Small pulleys lead the two tightest ropes of a manipulator round the corners in its elbows. The rope is 1.6 mm stainless, runs at 12 mm radius from the pulley's axis and pulls up to 455 N while it turns by as much as 134°. Each pulley turns on a ball bearing, 8 × 19 × 6, pressed into it.

Where pulleys stand side by side, their middle planes are 4.15 mm apart. The neighbour is a like pulley on a smaller bearing, 4 mm wide and centred in it; the 6 mm bearing sits 1 mm off its own pulley's middle, away from that neighbour. A fixed keeper pin stands beside some of them, with its surface 13.8 mm from the pulley's axis. A slack rope must not slip out between pin and rim. The motion is slow, by hand, back and forth. With six in each unit, that makes 360 a year.

At 455 N and 134° of turn the bearing sees 2 × 455 × sin 67° = 840 N, so the pulley must hold its bearing well in very little depth. Aluminium 6061 does that and is quick to turn. Groove and bearing seat come from one chucking, so that they run true.

The groove has a 0.9 mm radius for the 1.6 mm rope and opens at 15° a side. Its floor lies at 11.2 mm radius, which leaves 1.7 mm of metal over the bearing.

The rim is 26.4 across. It stands 0.6 mm from the keeper pin, far less than the rope's thickness. The width is 3.6 mm, so neighbours at 4.15 pass with 0.55 between them; the wider bearing sticks out of the pulley by 2.2 on the free side and by only 0.2 toward the neighbour, whose own bearing sticks out as little, so 0.15 is left between the two.

CAD program (build123d, mm):

```python
"""Azimuth pulley. A guide pulley on a larger bearing, for the tight azimuth ropes"""

import math
from build123d import *

def sin(angle):
    return math.sin(math.radians(angle))


def cos(angle):
    return math.cos(math.radians(angle))


def polar(radius, angle, about=(0, 0)):
    return about[0] + radius * cos(angle), about[1] + radius * sin(angle)


SEAT_GRIP = 0.012  # of a bearing in the middle of its N7 seat
WIDE_GUIDE_BEARING = (8, 19, 6)
THICK_ROPE = 1.6
GUIDE_R = 12
PULLEY_W = 3.6
GUIDE_RIM = 1.2
GROOVE_FLARE = 15


def tangent(a, b):
    """The straight run from one circle (x, y, r) to the next, and its heading. r > 0 is passed anticlockwise, r < 0 clockwise."""
    dx, dy = b[0] - a[0], b[1] - a[1]
    heading = math.degrees(math.atan2(dy, dx) - math.asin((b[2] - a[2]) / math.hypot(dx, dy)))
    return polar(a[2], heading - 90, a), polar(b[2], heading - 90, b), heading


def turn_between(circle, before, after):
    return (after - before) % 360 if circle[2] > 0 else -((before - after) % 360)


def outline(*corners):
    """A face whose rim runs anticlockwise round corners (x, y) and arcs (x, y, r); r < 0 is a hollow arc."""
    circles = [(*c, 0)[:3] for c in corners]
    runs = [tangent(a, b) for a, b in zip(circles, circles[1:] + circles[:1])]
    edges = []
    for circle, before, after in zip(circles, runs[-1:] + runs, runs):
        if circle[2]:
            middle = polar(circle[2], before[2] + turn_between(circle, before[2], after[2]) / 2 - 90, circle)
            edges.append(Edge.make_three_point_arc(before[1], middle, after[0]))
        edges.append(Edge.make_line(after[0], after[1]))
    return Face(Wire(edges))


def section(*corners):
    """Half section of a turned piece through corners (radius, z), or (radius, z, chamfer)."""
    points = []
    for before, corner, after in zip(corners[-1:] + corners, corners, corners[1:] + corners[:1]):
        here = Vector(*corner[:2])
        points += [here + (Vector(*p[:2]) - here).normalized() * corner[2] for p in (before, after)] if len(corner) > 2 else [here]
    return Plane.XZ * Face(Wire.make_polygon(points))


def seat_d(bearing):
    return bearing[1] - SEAT_GRIP


pitch_r = GUIDE_R
bore = seat_d(WIDE_GUIDE_BEARING)
rim = GUIDE_RIM
width = PULLEY_W
rope = THICK_ROPE
lead = 0.2

groove = rope / 2 + 0.1
floor = pitch_r + 0.1
flare = polar(rim + 1, GROOVE_FLARE, polar(groove, 90 + GROOVE_FLARE, (floor, 0)))
with BuildPart() as part:
    revolve(section((bore / 2, -width / 2), (pitch_r + rim, -width / 2), (pitch_r + rim, width / 2), (bore / 2, width / 2, lead)), Axis.Z)
    revolve(Plane.XZ * outline((floor, 0, groove), (flare[0], -flare[1]), flare), Axis.Z, mode=Mode.SUBTRACT)

result = part.part
```
